Two of these cover the ends of a motor's stator stack, one at each end, before wire is wound tightly round every tooth. 6,000 a year.

Datum: the stack's end face, outward positive, and the motor axis.
- Stack: bore 52 mm; twelve teeth 7 mm wide, the first at 15°; shoes out to radius 28, slot bottoms at 37.5, mouths 2.5 mm.
- Peg holes: 2 mm, radius 39, every 60° from 15°.
- Slot liners, 0.25 mm thick, stand 2.3 mm out of the stack.
- Coils: 0.67 mm wire between radius 28.8 and 37, piled 3.5 mm high at the inner end and 5.7 mm at the outer.
- Circuit board: 80.4 mm across, 1.6 mm thick, lying at 11 mm; edge notches 5.2 mm wide from radius 38.9 at 90°, 210°, 330°.
- Fixed parts around it leave an 81 mm circle.
- At least 2.5 mm from wire to steel along every surface; flame-retardant; later potted in epoxy.

Wire must stay 2.5 mm from the steel along every surface, so the plate over the teeth is 3 mm thick, which also covers the liners' ends. Round these ends the way is 2.3 + 0.25 = 2.55 mm. Its slots repeat those of the stack, so the liners reach into them and the wire passes straight through.

Glass-filled PBT, grade V0, insulates, resists flame and stands the winding pull. Injection moulding forms teeth, rim and pegs in one shot; the parting is the face on the stack, with no undercut.

- Edges along the teeth are chamfered 0.7 mm, where the wire bends.
- Inner guards rise to 6.5 mm, level with the coil's 3.5 mm pile on the 3 mm plate.
- The outer rim rises to 11 mm, above the coil's 8.7 mm, and carries the board. It thins from 1.3 to 1.0 mm as draft.
- Three lugs on the rim enter the board's notches and set its angle.
- Three 1.8 mm pegs, 2 mm long, place the piece on the stack. They are 0.2 mm loose in their holes and do not grip, so it must be clamped to the stack until the coils hold it.

The model, in FreeCAD:

```python
"""Insulator."""

import math
import FreeCAD as App
import Part
from FreeCAD import Vector

CORE_DRAFT = 1
SLOTS = 12
FIRST_TOOTH = 15
STATOR_BORE = 52
TOOTH_W = 7
SHOE = 28
YOKE = 37.5
SLOT_MOUTH = 2.5
PEG_R = 39
PEG_D = 1.8
INSULATOR_D, INSULATOR_T, INSULATOR_WALL, INSULATOR_H, GUARD_H, GUARD_W = 80.4, 3, 1.6, 11, 6.5, 10
LUG_ANGLES = (90, 210, 330)
BOARD_LUG = (0.9, 4)
COIL_BEND = 0.7
BOARD_T = 1.6
HALF_SLOT = math.tan(math.pi / SLOTS)
ORIGIN, X_AXIS, Z_AXIS = Vector(0, 0, 0), Vector(1, 0, 0), Vector(0, 0, 1)


def half_section(points):
    """The half section of a turned shape, from (radius, station) corners."""
    corners = [Vector(r, 0, z) for r, z in points]
    return Part.Face(Part.makePolygon(corners + corners[:1]))


def slot_corners():
    """Half a slot, seen with its tooth along x: mouth, shoe, root and the middle of the yoke."""
    mouth = SLOT_MOUTH / 2 / math.cos(math.pi / SLOTS)
    return [(STATOR_BORE / 2 - 2, (STATOR_BORE / 2 - 2) * HALF_SLOT - mouth), (SHOE, SHOE * HALF_SLOT - mouth), (SHOE, TOOTH_W / 2), (YOKE, TOOTH_W / 2), (YOKE, YOKE * HALF_SLOT)]


def slot_outline():
    """A whole slot, with its middle along x."""
    turn = App.Rotation(Z_AXIS, -180 / SLOTS)
    side = [turn.multVec(Vector(x, y, 0)) for x, y in slot_corners()]
    return side + [Vector(p.x, -p.y, 0) for p in side[-2::-1]]


def polar(shape, count, start):
    """Copies of a shape, evenly spaced around Z."""
    return [shape.rotated(ORIGIN, Z_AXIS, start + i * 360 / count) for i in range(count)]


def slots():
    corners = slot_outline()
    opening = Part.Face(Part.makePolygon(corners + corners[:1])).extrude(Vector(0, 0, INSULATOR_T))
    return polar(opening, SLOTS, FIRST_TOOTH + 180 / SLOTS)


def drafted_block(length, width, height, radius, station):
    """A block with drafted sides, its base centred on (radius, 0, station)."""
    x, y = length / 2, width / 2
    draft = height * math.tan(math.radians(CORE_DRAFT))
    block = Part.makeWedge(-x, 0, -y, -y + draft, -x + draft, x, height, y, y - draft, x - draft)
    block.rotate(ORIGIN, X_AXIS, 90)  # the wedge narrows along y
    return block.translated(Vector(radius, 0, station))


outer, inner = INSULATOR_D / 2, STATOR_BORE / 2 + 0.3
insulator = Part.makeCylinder(outer, INSULATOR_T).cut(Part.makeCylinder(inner, INSULATOR_T))
insulator = insulator.cut(Part.makeCompound(slots())).removeSplitter()
along_teeth = [e for e in insulator.Edges if abs(e.CenterOfMass.z - INSULATOR_T) < 0.01 and abs(e.Length - YOKE + SHOE) < 0.01]
insulator = insulator.makeChamfer(COIL_BEND, along_teeth)  # the wire bends over these edges

wall = half_section([(outer, INSULATOR_T), (outer - 0.15, INSULATOR_H), (outer - INSULATOR_WALL + 0.45, INSULATOR_H), (outer - INSULATOR_WALL + 0.3, INSULATOR_T)]).revolve(ORIGIN, Z_AXIS, 360)

guard = drafted_block(SHOE - inner - 0.3, GUARD_W, GUARD_H - INSULATOR_T, (inner + SHOE) / 2, INSULATOR_T)
guards = polar(guard, SLOTS, FIRST_TOOTH)

lug = drafted_block(*BOARD_LUG, BOARD_T, outer - INSULATOR_WALL + 0.5 + BOARD_LUG[0] / 2 - 0.04, INSULATOR_H)
lugs = polar(lug, len(LUG_ANGLES), LUG_ANGLES[0])

pegs = polar(Part.makeCylinder(PEG_D / 2, 2, Vector(PEG_R, 0, -2)), 3, FIRST_TOOTH)

result = insulator.multiFuse([wall] + guards + lugs + pegs).removeSplitter()
Part.show(result)
```
